- A ring between a piston and its rod's shoulder in an air cylinder. It sets the outward stop and keeps a ring magnet in place.
- Datum: the piston's front face, on the bore axis.
- With the rod in, the cover's stop nose is 12.0 mm ahead. The nose's flat runs from 19 to 26 mm in diameter.
- The stroke must come out at 10 mm, +1/0.
- Rod: 9.97 mm pilot through the ring, 16 mm shoulder against its front; clamping force about 5,000 N.
- Magnet: 30 x 21 x 3 mm, its front 0.2 mm behind the datum. A switch outside the cylinder reads its field.
- Cylinder bore: 32 mm.
- Stop load: 804 N, metal to metal.
- 1,000 pieces a year.

The thickness is the working dimension: 12.0 − 1.8 = 10.2 mm of stroke, at the low end of the allowed band. Both faces must be parallel, so the ring is turned and bored on the bar, parted, and faced in a second chucking.

Aluminium 6061-T6 is non-magnetic and does not short the magnet's field as steel would. It also stands the clamping: 5,000 N on the rod's shoulder, about 97 mm² of contact inside the broken edges, is 52 MPa.

The outside is 28 mm. That covers the magnet's inner part and the whole of the nose's flat, and leaves 2 mm to the bore for air. The stop pressure is 804 / 248 mm² = 3.2 MPa. A 10 mm bore fits over the pilot, and the front edges are broken by 0.3 mm.

CAD program (CadQuery, mm):

```python
"""Magnet spacer."""

import cadquery as cq

STROKE = 10
TRAVEL = STROKE + 0.2  # the stroke's tolerance is +1/0, so the stops stand a little wide
TUBE_LENGTH = 43
REAR_WALL = 4
SPIGOT_LENGTH = 7.5
NOSE_LENGTH = 2.5
COVER_REAR = -SPIGOT_LENGTH - NOSE_LENGTH
BREAK = 0.3
PISTON_LENGTH = 17
PILOT = 10
SPACER = 28
SPACER_WIDTH = TUBE_LENGTH + COVER_REAR - REAR_WALL - PISTON_LENGTH - TRAVEL  # it sets the stroke

spacer = (
    cq.Workplane("XY")
    .circle(SPACER / 2)
    .circle(PILOT / 2)
    .extrude(SPACER_WIDTH)
    .faces(">Z")
    .edges()
    .chamfer(BREAK)
)

result = spacer
```
